A camera's film is wound by a small key on its side. This piece is the folding grip that fingers turn, and it must lie down flat when not in use.

Measured from the pivot line, which crosses the key's axis:
- The key has two arms, 18.8 mm across their ends, drilled through for a 1 mm pin.
- The key's head rises 1.2 mm above the pivot line; the folded grip should not stand above it.
- Below the arms is a round boss, 17 mm across, its top 1.2 mm under the pivot line. The grip must pass it when it swings from flat on one side to flat on the other.
- The side of the camera leaves 19.5 mm round the key's axis.
- Two fingers twist the raised grip with up to 20 N each, about 8 mm above the pivot.

It is handled outdoors with bare fingers. The yearly need is 20,000.

A bent wire does the whole job: two legs outside the key's arms, joined by a half circle. I use 2.2 mm brass wire, nickelled against sweat. Lying flat, it rises 1.1 mm above the pivot line, just under the head's 1.2 mm.

The legs stand 21 mm apart between centres, so their inner sides are 18.8 mm apart and meet the ends of the arms. That also keeps them 0.9 mm outside the 17 mm boss through the whole swing. The bend has a centre-line radius of 10.5 mm and gives a grip 23 mm wide that rises 13 mm when raised.

The half circle starts 1.5 mm beyond the pivot, and the legs run on 2.7 mm the other way, so the 1.1 mm holes lie in straight wire. They are drilled in line after bending, which keeps the pin free.

Twisting gives 20 x 8 = 160 N mm in the wire, or about 150 MPa, which hard-drawn brass bears.

The model, in CadQuery:

```python
"""Bow."""

import cadquery as cq

BOW_R = 10.5
BOW_WIRE = 2.2
BOW_PIN = 1
BOW_TAIL = 2.7
BOW_OFF = 1.5

path = (
    cq.Workplane("XY")
    .moveTo(BOW_TAIL, BOW_R)
    .lineTo(-BOW_OFF, BOW_R)
    .threePointArc((-BOW_OFF - BOW_R, 0), (-BOW_OFF, -BOW_R))
    .lineTo(BOW_TAIL, -BOW_R)
)
pin = cq.Workplane("XZ").circle(BOW_PIN / 2 + 0.05).extrude(1.5 * BOW_R, both=True)

result = (
    cq.Workplane("YZ", origin=(BOW_TAIL, BOW_R, 0))
    .circle(BOW_WIRE / 2)
    .sweep(path)
    .cut(pin)
)
```
